A control cabinet with a navigation scanner on top stands on two posts, and it should not nod when the truck brakes or crosses a joint in the floor. This piece braces the top of one post.

Datum: where the post's axis meets the underside of its cap plate.

- Post: steel tube, 50 wide, 60 deep, 3 mm wall, corners rounded to 6 mm. Going down, it leans forward by 12.2 degrees.
- Cap plate: level, 10 thick, reaching 102 in front of the datum and 102 behind, and 9 mm past the post's outer side.
- Cap screws, M6, are driven from below, 6 mm outward of the post's axis, 80 in front and 80 behind.
- Moment at the joint: about 100 N m fore and aft, over and over.
- 400 a year.

The tube's end alone would see only about 10 MPa from 100 N m, so strength doesn't size this piece. It is there to stiffen the joint and to keep one short weld round a thin tube from taking every jolt. That allows 3 mm S235, laser-cut flat.

It lies against the post's outer side, under the cap's 9 mm overhang. There it clears the cap screws and the driver by 14 mm; a web in the middle of the post would stand in their way.

At the cap it is 190 mm long, so the moment spreads over most of the plate. It narrows in two large curves and ends 260 mm down, 44 mm wide, following the post's lean. That is less than the 48 mm flat of the tube's side, which leaves a ledge for the weld at both edges over about the lowest 40 mm. Higher up the plate reaches out over the tube's rounded corners, and the weld fills the groove between them. The curves avoid a sudden step in stiffness where a crack could start.

CAD program (CadQuery, mm):

```python
"""Post gusset.

x = 0 is the middle of its thickness, y runs toward the rear of the truck and z up from the floor.
The brief's datum lies at y = 445, z = 1335, and 26.5 mm from x = 0 toward the post.
"""

import math
import cadquery as cq

SHELF_Z = 876
SHELF_T = 10
SHELF_TOP = SHELF_Z + SHELF_T
CAB_LOW = 1345
POST_FOOT_Y = 350
POST_HEAD_Y = 445
POST_PLATE_T = 10

POST_FOOT_Z, POST_HEAD_Z = SHELF_TOP + POST_PLATE_T, CAB_LOW - POST_PLATE_T
POST_LEAN = math.degrees(math.atan2(POST_HEAD_Y - POST_FOOT_Y, POST_HEAD_Z - POST_FOOT_Z))

along = lambda z: POST_FOOT_Y + (z - POST_FOOT_Z) * math.tan(math.radians(POST_LEAN))
low, knee = POST_HEAD_Z - 260, POST_HEAD_Z - 80

plate = (
    cq.Workplane("YZ")
    .polyline([
        (along(low) - 22, low),
        (along(low) + 22, low),
        (along(knee) + 30, knee),
        (POST_HEAD_Y + 95, POST_HEAD_Z - 14),
        (POST_HEAD_Y + 95, POST_HEAD_Z),
        (POST_HEAD_Y - 95, POST_HEAD_Z),
        (POST_HEAD_Y - 95, POST_HEAD_Z - 14),
        (along(knee) - 30, knee + 20),
    ])
    .close()
    .extrude(1.5, both=True)
)
plate = plate.edges("|X and <Z").fillet(5)
plate = plate.edges(cq.selectors.NearestToPointSelector((0, along(knee) + 30, knee))).fillet(160)
plate = plate.edges(cq.selectors.NearestToPointSelector((0, along(knee) - 30, knee + 20))).fillet(90)

result = plate
```
